- Job: the front cover of a benchtop slide stainer. It hides the base and frames the display, keys and lamps.
- Datum: x forward from the base's front face, y from the machine's left end, z from the bench.
- Base: 1200 long, front face from z 15 to 118. Cover it and the gap up to the doors, whose lower edge runs from x -7, z 134.5 to x -2, z 135.
- Display: 2.4 inch, 4:3, centred at y 1054, z 73; its face is at x 19.1.
- Six key caps, 9 in diameter, at y 1108, 1126 and 1144, z 63 and 83; tops at x 22.3.
- Four 5 mm lamps at y 1016 and 1162, z 67 and 79; tops at x 21.8.
- A film will be stuck over this panel, flush with the key tops.
- No fixings may show in front.
- Splashes of water, ethanol and xylene. 300 a year; no hard mould is available.

A 1200 mm cover with a curved section would normally be moulded, but there is no mould for it. ABS sheet drawn over a raised tool gives the shape at 300 a year, and a router then cuts the openings. Xylene softens and dissolves bare ABS, which would fail where a bath drips on it. After routing, the outside and all cut edges therefore get a coat of two-pack polyurethane lacquer for plastics, 0.05 mm thick. It holds xylene off only for a while, so drips must still be wiped off at once.

The shell is 22 mm deep with 2.5 mm walls. Set 0.3 mm off the base, its front lies at x 22.3, or 22.35 with the coat. That is within 0.05 mm of the key tops, so the film runs flat across them. The inner face is at 19.8, which leaves 0.7 mm to the display.

To come off the tool, the ends have 3° of draft and 5 mm radii, and the underside slopes 2 mm over its 17 mm depth. The top edge ends at z 133, below the doors.

The window is 50 x 38 mm. Key holes of 13 mm, 12.9 once coated, leave 1.95 mm round each cap for the film to flex, and lamp holes are 6.5 mm. The inside stays plain and uncoated, so strips can be cemented in to take screws from behind.

The model, in FreeCAD:

```python
"""Fascia; x starts at its back rim, 0.3 in front of the base's face."""

import math

import FreeCAD as App
import Part
from FreeCAD import Vector

LENGTH = 1200
MID = LENGTH / 2
FASCIA = [(0, 15), (17, 17, 6), (22, 48, 30), (22, 98, 20), (15, 117, 20), (0, 133)]  # out from the rim, height, radius
FASCIA_WALL = 2.5  # bare ABS; lacquer adds 0.05 on the outside and the cut edges
FASCIA_DRAFT = 3
PANE = 8
ROOF_Z = 365
TOP = ROOF_Z + PANE
PANEL_Y = 1090
PANEL_Z = 73
KEYS = [(u, v) for v in (10, -10) for u in (18, 36, 54)]
RED_LAMPS, GREEN_LAMPS = [(-74, 6), (72, 6)], [(-74, -6), (72, -6)]
DISPLAY_U = -36
WINDOW = (50, 38, 3.5)
KEY_HOLE = 13
LAMP_HOLE = 6.5
X, Y, Z = Vector(1, 0, 0), Vector(0, 1, 0), Vector(0, 0, 1)


def outline(corners):
    """A face in the XZ plane from corners (x, z, radius); the first and last are sharp (x, z)."""
    points = [Vector(c[0], 0, c[1]) for c in corners]
    edges = []
    last = points[0]
    for before, point, after, corner in zip(points, points[1:], points[2:], corners[1:-1]):
        radius = corner[2]
        back = (before - point).normalize()
        ahead = (after - point).normalize()
        half = back.getAngle(ahead) / 2
        start = point + back * (radius / math.tan(half))
        end = point + ahead * (radius / math.tan(half))
        middle = point + (back + ahead).normalize() * (radius / math.sin(half) - radius)
        edges.append(Part.LineSegment(last, start).toShape())
        edges.append(Part.Arc(start, middle, end).toShape())
        last = end
    edges.append(Part.LineSegment(last, points[-1]).toShape())
    edges.append(Part.LineSegment(points[-1], points[0]).toShape())
    return Part.Face(Part.Wire(edges))


def holes(places, d, depth):
    """Holes that go in from places (u, v) on the front."""
    return [Part.makeCylinder(d / 2, depth, Vector(30 - depth, PANEL_Y + u, PANEL_Z + v), X) for u, v in places]


def fascia_body(inset):
    """The fascia as a solid, less inset all round."""
    half = [(x, inset + x * math.tan(math.radians(FASCIA_DRAFT))) for x in (0, 30)]
    (x0, z0), (x1, z1, _), (x2, z2, _), (x3, z3) = *FASCIA[:2], *FASCIA[-2:]
    face = outline([(2 * x0 - x1, 2 * z0 - z1), *FASCIA[1:-1], (2 * x3 - x2, 2 * z3 - z2)])
    if inset:
        face = face.makeOffset2D(-inset)
    plan = [Vector(x, y, 0) for x, y in half + [(x, LENGTH - y) for x, y in half[::-1]]]
    ends = Part.Face(Part.makePolygon(plan + plan[:1])).extrude(Z * TOP)
    body = face.extrude(Y * LENGTH).common(ends).Solids[0]
    return body.makeFillet(5 - inset, [e for e in body.Edges if e.Length < MID and e.CenterOfMass.x > 1])


# display, keys and door lamps
width, height, radius = WINDOW
window = Part.makeBox(20, width, height, Vector(10, PANEL_Y + DISPLAY_U - width / 2, PANEL_Z - height / 2))
window = window.makeFillet(radius, [e for e in window.Edges if e.BoundBox.XLength > 1])

part = fascia_body(0).cut(fascia_body(FASCIA_WALL))
part = part.cut([window] + holes(KEYS, KEY_HOLE, 20) + holes(RED_LAMPS + GREEN_LAMPS, LAMP_HOLE, 20))

result = part
Part.show(result)
```
